- Holds the stator of a resolver in its bore. Before final tightening, that stator must still turn by hand, so that its zero can be set.
- Datum: shaft axis; z = 0 on the resolver's rear face, rearward positive.
- Resolver: 52 mm across. Its rear face is flat from radius 22 outward; its winding and socket stand out rearward, the winding to radius 22 and the socket's corners to 22.7.
- Hub round the resolver: ends at z = -0.3, with four M3 threads, 8 deep, at radius 30, a quarter turn apart.
- Screws: M3 x 8 cap screws.
- Only light torque from vibration and leads; about 110 °C, dry.
- Quantity: 12,000 a year.

Pressing on the resolver's rear face all round lets it turn freely while the screws are snug, and locks it at any angle once they are tight. A flat ring does this with no slots or tabs.

The 46 mm bore clears everything that stands out of the resolver and leaves a 3 mm wide seat on its flat face. The hub ends 0.3 mm lower, so the clamp bears on the resolver and not on the hub.

The outline is a square with its clipped corners toward the screws. Its sides lie 28 mm from the axis, just outside the resolver, and its corners reach 35 mm, with 3.3 mm of steel beyond each 3.4 mm hole.

At 2.5 mm thick it is stiff over the 4 mm from screw to resolver, and leaves the M3 x 8 screws about 5 mm of thread. Galvanised sheet needs no further coating. A progressive die pierces it and then blanks it.

The model, in FreeCAD:

```python
"""Resolver clamp."""

import math
import FreeCAD as App
import Part
from FreeCAD import Vector

CLEARANCE = {3: 3.4, 5: 5.5, 6: 6.6}
CLAMP_T, CLAMP_BORE, CLAMP_WAIST_R, CLAMP_EAR_R, CLAMP_SCREW_R = 2.5, 46, 28, 5, 30


def polar(radius, angle):
    return radius * math.cos(math.radians(angle)), radius * math.sin(math.radians(angle))


def turned(x, y, angle):
    c, s = polar(1, angle)
    return x * c - y * s, x * s + y * c


CLAMP_SCREWS = [polar(CLAMP_SCREW_R, 90 * k) for k in range(4)]


def clamp_corners():
    """A square plate with a screw toward each clipped corner."""
    tip = CLAMP_SCREW_R + CLAMP_EAR_R
    half = CLAMP_WAIST_R * math.sqrt(2) - tip
    return [Vector(*turned(tip, side * half, 90 * k), 0) for k in range(4) for side in (-1, 1)]


corners = clamp_corners()
clamp = Part.Face(Part.makePolygon(corners + corners[:1])).extrude(Vector(0, 0, CLAMP_T))
clamp = clamp.makeFillet(3, [e for e in clamp.Edges if e.BoundBox.ZLength > CLAMP_T / 2])

holes = [Part.makeCylinder(CLAMP_BORE / 2, CLAMP_T + 2, Vector(0, 0, -1))]
for x, y in CLAMP_SCREWS:
    holes.append(Part.makeCylinder(CLEARANCE[3] / 2, CLAMP_T + 2, Vector(x, y, -1)))
clamp = clamp.cut(holes)

result = clamp
Part.show(result)
```
